Eight M5 cap screws hold a robot's cast aluminium upper arm on its shoulder hub. Their heads, Ø8.5, would sink into the casting, which yields at about 165 MPa. Please design what goes between.

The screws stand on a Ø65 circle, evenly spaced, and are drawn to 9 kN each. They pass through the flat floor of a round cup in the arm. The cup is Ø76 inside, and its floor has a central hole of Ø40 that must stay open for a tool. Two Ø6 locating pins lie on the same circle, midway between screws, with their ends 0.3 mm below the floor; they must not be able to work out.

The joint carries up to 217 N m, reversing, in a dry place under a cover. The yearly need is 400.

A head directly on the casting would press with 9,000 N / 33 mm² = 270 MPa, well above the 165 MPa at which it yields. One flat steel ring under all eight heads solves that and also covers both pin holes, so the pins can't come out.

The ring is 2 mm thick. If the load spreads at 45°, it reaches the aluminium over Ø12.5 round each 5.5 mm hole, less what the ring's edge cuts off: 9,000 / 94 = 96 MPa.

The outside is Ø75.5, which drops into the Ø76 cup with 0.25 mm of play. The bore is Ø50.5, clear of the Ø40 tool opening and still well inside the pins, whose inner edges lie at Ø59.

C45 takes the pressure under the heads. The flat shape is laser cut with its eight holes, tumbled to remove the burr so that it lies flat, and blackened.

CAD program (OpenSCAD, mm):

```openscad
// A2 clamp ring.

$fn = 96;

INNER_PCD = 65;
SCREW_HOLE = 5.5;  // M5
SCREW_HEAD = 8.5;
SCREWS = 8;
CLAMP_RING = 2;

cup_inner = (INNER_PCD + SCREW_HEAD) / 2 + 1.25;  // the inner radius of the cup that is bolted to the gear's hub

middle = INNER_PCD / 2;
outside = cup_inner - 0.25;
inside = 2 * middle - outside - 2;

linear_extrude(CLAMP_RING)
    difference() {
        circle(outside);
        circle(inside);
        for (i = [0 : SCREWS - 1])
            rotate(i * 360 / SCREWS)
                translate([middle, 0])
                    circle(d = SCREW_HOLE);
    }
```
